A robot's battery pack stands on edge behind its two drive motors and is held by its front face. Something must fill the space between motors and pack.
- The motors' flat backs lie side by side, 21 mm behind the axle, with a 3 mm gap between them.
- Hook-and-loop tape, 16 mm wide and 3 mm thick when mated, joins the new part to the 63 g pack.
- The tyres reach 24 mm behind the axle. The pack's front must stay at least 2.5 mm behind them, but no more than 28 from the axle.
- Together the motors give off up to 12 W; as little as possible should reach the pack.
- Between one wheel and a cable loop there is a width of at least 38 mm, and 35 mm of height.
- The pack is pushed on and peeled off by hand at every charge.
- 500 a year.

The pack's front must lie between 26.5 and 28 behind the axle. The motors end at 21 and the tape takes 3, so the pad can be 2.5 to 4 thick. I choose 3 mm, which puts the pack at 27, 3 mm clear of the tyres.

Cork is a good insulator that is still firm enough to act as a stop. Through 36 x 16 mm of it, with the motors 40 degrees hotter than the pack, only about 0.35 W passes. A soft foam would insulate too, but it would let the pack creep toward the tyre each time it is pushed on.

The height matches the 16 mm tape. The 36 mm length fits the space between wheel and cables and bridges the gap, so the pad sticks to both motors. Corners have a 1 mm radius, so they are slow to lift.

It is laser-cut from self-adhesive sheet, with no tool to pay for, and needs no separate glue.

The part in CadQuery (millimetres):

```python
"""Battery pad, drawn lying flat: z = 0 is the face that sticks to the motors, and z points rearward, to the pack."""

import cadquery as cq

PAD_L = 36
PAD_W = 16
PAD_T = 3
PAD_R = 1

result = (
    cq.Workplane("XY")
    .rect(PAD_L, PAD_W)
    .extrude(PAD_T)
    .edges("|Z")
    .fillet(PAD_R)
)
```
